Two cable bundles enter a robot through a duct in its base and must be held there, so that the twisting above doesn't reach the plugs.

- Mounting: a rib across the duct, 110 mm wide, with two M6 threads, 30 mm either side of the middle and 12 mm above the duct's floor, facing the opening.
- The bundles run along the duct, 36.5 mm either side of the middle and about 42 mm above the floor.
- Each is held by a bought loop clamp with one M6 hole. The hole lies 26.5 mm to the side of the bundle's centre, and the clamp's foot 20.5 mm below it.
- For service, the piece must come out through the duct's opening of 216 × 84 mm with both bundles still clamped on.
- Pull on each bundle: about 100 N.
- Make 300 a year.

The heights settle the section. The clamps' feet belong about 22 mm above the floor and the rib's threads are at 12, so a 20 mm square bar with its screws through the middle puts its top just there. The bundles then run at 42.5 mm.

The clamps' holes fall 63 mm from the middle, outside the bundles, where a hex key reaches them. A length of 150 mm leaves 12 mm beyond each hole, overhangs the rib by 20 mm at each end, and still passes the 216 mm opening with room to spare.

Nothing else needs shaping, so the bar is sawn from C45 square stock and drilled in a jig. Two 6.6 mm holes go through to the rib's threads, and two M6 threads, 12 mm deep, take the clamps from above. At 100 N the steel is hardly loaded; it is there for the threads.

CAD program (CadQuery, mm):

```python
"""Clamp bar. z = 0 lies on the rib, and z points to the duct's opening; y points up, from the rib's threads, 12 mm above the duct's floor."""

import cadquery as cq

PITCH = {3: 0.5, 4: 0.7, 5: 0.8, 6: 1, 8: 1.25, 10: 1.5, 12: 1.75, 16: 2, 20: 2.5}
CLAMP_BAR = (20, 150)
BAR_SCREWS = [(-30, 0), (30, 0)]
BASE_CLIP_Y = 63

CLIP_SEATS = [(way * BASE_CLIP_Y, 0) for way in (1, -1)]

bar = cq.Workplane("XY").box(CLAMP_BAR[1], CLAMP_BAR[0], CLAMP_BAR[0], centered=(True, True, False))

# screws
bar = bar.faces(">Z").workplane(origin=(0, 0, CLAMP_BAR[0])).pushPoints(BAR_SCREWS).hole(6.6)

# harness clip
bar = (
    bar.faces(">Y")
    .workplane(origin=(0, CLAMP_BAR[0] / 2, CLAMP_BAR[0] / 2))
    .pushPoints(CLIP_SEATS)
    .cboreHole(6 - PITCH[6], 6, 12, depth=12 + 3 * PITCH[6])
)

result = bar
```
